Two signal lamps, one red and one green, must stand clear of a 70 mm square steel pole on a driverless vehicle, one to each side, so that they can be told apart from a distance. Each weighs 190 g, has a 40 mm foot under a lens 48 mm in diameter, and is held by an M22 barrel with a nut from below. The pole also has a plate welded to its foot and another to its top, and lamp leads come out of its front face. The vehicle shakes on concrete joints but works indoors. One is needed on each of 60 vehicles a year.

One plate for both lamps keeps them level and needs one weld job. It is 4 mm S235, 262 mm wide and 72 mm deep, with a 22.5 mm hole 103 mm to either side of the pole's middle. That leaves 44 mm between lens and pole, so each lamp shows as a separate light.

The plate cannot be threaded over the pole's end once other plates are on, so its slot is open to the rear. It is pushed on from the front and welded. The slot is 71.3 mm wide. Square tube may be 1% over size, 70.7 mm, and a slot of 70.6 mm, which would hold a pole of true size closely, is then 0.1 mm too narrow. The wider slot leaves 0.3 mm a side on the widest tube and 0.65 mm on a true one, so the plate is held square against the pole's front face while it is welded. A 12 mm strip passes in front of the pole and joins both wings.

The lamps' feet rest fully on the plate. The outer corners are rounded by 10 and 20 mm. A laser cuts everything, and no fold is needed for so light a load.

CAD program (build123d, mm):

```python
"""Lamp shelf."""

from build123d import *

SHEET = 4
CLEAR = {3: 3.4, 4: 4.5, 5: 5.5, 6: 6.6, 8: 9, 10: 11, 12: 13.5, 16: 17.5, 22: 22.5}  # ISO 273; 22: IEC 60947-5-1 panel hole
SIDES = (-1, 1)
POLE_W = 70
TOWER_X = 103
CUT = Mode.SUBTRACT


def outline(*corners):
    """A polygon; a third number rounds that corner."""
    with BuildSketch() as sketch:
        Polygon(*[c[:2] for c in corners], align=None)
        for c in corners:
            if len(c) > 2:
                fillet(sketch.vertices().sort_by_distance((c[0], c[1], 0))[0], c[2])
    return sketch.sketch


def holes(points, d):
    """Round holes in the sketch that is being drawn."""
    with Locations(*points):
        Circle(d / 2, mode=CUT)


left = -TOWER_X - 28
right = TOWER_X + 28
seats = [s * TOWER_X for s in SIDES]

side, front, rear = 1.01 * POLE_W / 2 + 0.3, -POLE_W / 2, 25  # square tube may be 1% over size
with BuildPart() as shelf:
    with BuildSketch():
        add(outline((left, front - 12, 20), (right, front - 12, 10), (right, rear, 10), (side, rear), (side, front, 3), (-side, front, 3), (-side, rear), (left, rear, 20)))
        holes([(x, 0) for x in seats], CLEAR[22])
    extrude(amount=SHEET)

result = shelf.part
```
